Inside the silicone glove of an android's left hand, the four fingers close together by 60° about a 3 mm pin through the knuckles. The datum is that pin at the hand's middle. The pin is carried by two lugs of the palm, 5 mm wide and 7.2 mm across, centred 18.6 mm to either side. The glove's fingers start 28 and 9.3 mm towards the thumb and 9.3 and 27.5 mm away from it; they are about 76, 82, 76 and 59 mm long and 17 to 15 mm thick at the root, with walls of 1.8 mm, and are slightly curled. A small cylinder's ball end, 6 mm wide, acts 6 mm towards the thumb, 7.7 mm to the palm side and 1.4 mm beyond the pin, with up to 39 N on an M2 screw. The hand holds 0.2 kg. Five a year.

As all four fingers move together, I make them one piece, with a crossbar just beyond the knuckles. PA12 powder printing gives the curled shapes without tooling.

Each finger is a chain of tapered bones with a ball at every joint. The balls stay 0.4 mm inside the glove and the bones a further 0.7 mm, so the silicone slides on and has room to fold when the fingers bend.

The cylinder works on a short lever beside its ball end: 39 N × 7.8 mm = 0.3 N m. The lever is 6 mm thick, because an M2 thread in nylon would pull out and a brass insert needs that length. A 9 mm passage runs across the fingers in line with the screw, for the ball end and the driver.

The palm's lugs stand between the knuckle balls, in gaps of 5.8 mm on the thumb's side and 6.7 mm on the other; the 5.5 mm recesses programmed there meet no material. The fingers can slide 0.3 mm towards the thumb and 0.5 mm away from it. The pin's hole is 3.2 mm, so it turns freely.

CAD program (OpenSCAD, mm):

```openscad
// Left fingers. The origin is at the wrist: the pin runs along X at y = -3, z = -88. The palm side is +Y, the thumb's side -X.

$fn = 96;
eps = 0.01;

PALM_L = 88;

HAND_SKIN = 1.8;
KNUCKLE_Y = -3;
FINGERS = [[-28, 76, -4, 8.6], [-9.3, 82, -0.5, 8.7], [9.3, 76, 3, 8.3], [27.5, 59, 7.5, 7.6]];  // x, length from the knuckle, splay, radius
FINGER_SHARE = [0.47, 0.31, 0.17];
FINGER_CURL = [7, 20, 29];
FINGER_SIZE = [0.96, 0.85, 0.74];
FINGER_SIDES = 40;
BONE_STEP = 0.7;  // a bone is this much thinner than its knuckles, in radius

INSERT_D = 3;
FINGER_BALL = [4.7, -PALM_L - 1.4];
FINGER_X = -6;
KNUCKLE_LUGS = [-18.6, 18.6];
LEVER_T = 6;  // nylon levers take 6 mm of their screw or insert
INSERT_LOBE = 3.5;

function unit(v) = v / norm(v);

// The centre of a finger's joint n, counted from the knuckle.
function joint_at(x, length, splay, n) =
    n == 0 ? [x, -1.5, -PALM_L]
    : joint_at(x, length, splay, n - 1)
        + [sin(splay) * cos(FINGER_CURL[n - 1]), sin(FINGER_CURL[n - 1]), -cos(splay) * cos(FINGER_CURL[n - 1])]
        * length * FINGER_SHARE[n - 1];

// Each row is a joint's centre and the radius of its knuckle.
function finger_rows(x, length, splay, r) =
    let (inset = HAND_SKIN + 0.4)
    concat(
        [[[x, -1, -PALM_L + 9], r - 0.6 - inset], [joint_at(x, length, splay, 0), r - inset]],
        [for (n = [1:3])
            let (size = FINGER_SIZE[n - 1])
            [joint_at(x, length, splay, n), r * size * min(1, size + 0.05) - inset]]
    );

// The latitude on a knuckle at which the bone to a neighbour leaves it.
function seam(knuckle, neighbour) =
    let (
        r = knuckle[1],
        bone = r - BONE_STEP,
        k = (neighbour[1] - r) / norm(neighbour[0] - knuckle[0]),
        t = (sqrt(bone * bone * k * k + (1 + k * k) * (r * r - bone * bone)) - bone * k) / (1 + k * k)
    )
    asin(t / r);

// Rings around knuckle i, from one bone to the next: centre, direction, radius.
function knuckle_rings(rows, i) =
    let (
        last = i == len(rows) - 1,
        at = rows[i][0],
        r = rows[i][1],
        before = unit(at - rows[i - 1][0]),
        after = last ? before : unit(rows[i + 1][0] - at),
        low = -seam(rows[i], rows[i - 1]),
        high = last ? 90 : seam(rows[i], rows[i + 1]),
        steps = last ? 12 : 6
    )
    [for (k = [0:(last ? steps - 1 : steps)])
        let (
            w = k / steps,
            a = low + (high - low) * w,
            d = unit(before + (after - before) * w)
        )
        [at + d * r * sin(a), d, r * cos(a)]];

function ring_points(ring) =
    let (
        d = ring[1],
        u = unit([1, 0, 0] - d * d[0]),
        v = cross(d, u)
    )
    [for (j = [0:FINGER_SIDES - 1])
        let (a = 360 * j / FINGER_SIDES)
        ring[0] + ring[2] * (cos(a) * u + sin(a) * v)];

// Extrudes a sketch of (y, z) from start to end along X.
module prism_x(start, end) {
    translate([start, 0, 0])
        rotate([90, 0, 90])
            linear_extrude(end - start)
                children();
}

// A cylinder along X from start to end, about (y, z).
module rod_x(start, end, at, d) {
    translate([start, at[0], at[1]])
        rotate([0, 90, 0])
            cylinder(d = d, h = end - start);
}

module lobe(at, r) {
    translate(at) circle(r);
}

// A knuckle at each joint but the first, and a tapered bone from each to the next.
module bones(rows) {
    n = FINGER_SIDES;
    first = rows[0];
    last = rows[len(rows) - 1];
    rings = concat(
        [[first[0], unit(rows[1][0] - first[0]), first[1] - BONE_STEP]],
        [for (i = [1:len(rows) - 1]) for (ring = knuckle_rings(rows, i)) ring]
    );
    tip = last[0] + last[1] * unit(last[0] - rows[len(rows) - 2][0]);
    points = concat(
        [first[0]],
        [for (ring = rings) for (p = ring_points(ring)) p],
        [tip]
    );
    top = 1 + (len(rings) - 1) * n;
    faces = concat(
        [for (j = [0:n - 1]) [0, 1 + j, 1 + (j + 1) % n]],
        [for (i = [0:len(rings) - 2]) for (j = [0:n - 1])
            let (a = 1 + i * n + j, b = 1 + i * n + (j + 1) % n)
            [a, a + n, b + n]],
        [for (i = [0:len(rings) - 2]) for (j = [0:n - 1])
            let (a = 1 + i * n + j, b = 1 + i * n + (j + 1) % n)
            [a, b + n, b]],
        [for (j = [0:n - 1]) [top + n, top + (j + 1) % n, top + j]]
    );
    polyhedron(points = points, faces = faces, convexity = 4);
}

// The space left to the fingers below the palm, with a round about the pin.
module finger_space() {
    translate([-20, -190]) square([80, 190 - PALM_L - 4]);
    hull() {
        translate([-20, -PALM_L - 5]) square([24, 1]);
        lobe([KNUCKLE_Y, -PALM_L], 4.2);
    }
}

module bores() {
    for (x = KNUCKLE_LUGS)
        rod_x(x - 2.75, x + 2.75, [KNUCKLE_Y, -PALM_L], 9.6);
    rod_x(FINGER_X - 3, FINGER_X - 3 + 45, FINGER_BALL, 9);
    rod_x(FINGER_X - 3 - LEVER_T - eps, FINGER_X - 3 + eps, FINGER_BALL, INSERT_D);
    rod_x(-50, 50, [KNUCKLE_Y, -PALM_L], 3.2);
}

// The four fingers bend as one about the knuckles.
module fingers() {
    difference() {
        union() {
            intersection() {
                union() {
                    for (f = FINGERS)
                        bones(finger_rows(f[0], f[1], f[2], f[3]));
                }
                prism_x(-50, 50) finger_space();
            }
            // The bar between the fingers reaches eps into the lever's round.
            prism_x(-28, 27)
                offset(r = 1) offset(delta = -1)
                    translate([-4, -PALM_L - 9.5]) square([6, 4.5 + eps]);
            prism_x(FINGER_X - 3 - LEVER_T, FINGER_X - 3)
                hull() {
                    lobe([KNUCKLE_Y + 1, -PALM_L - 2], 3);
                    lobe(FINGER_BALL, INSERT_LOBE);
                }
        }
        bores();
    }
}

fingers();
```
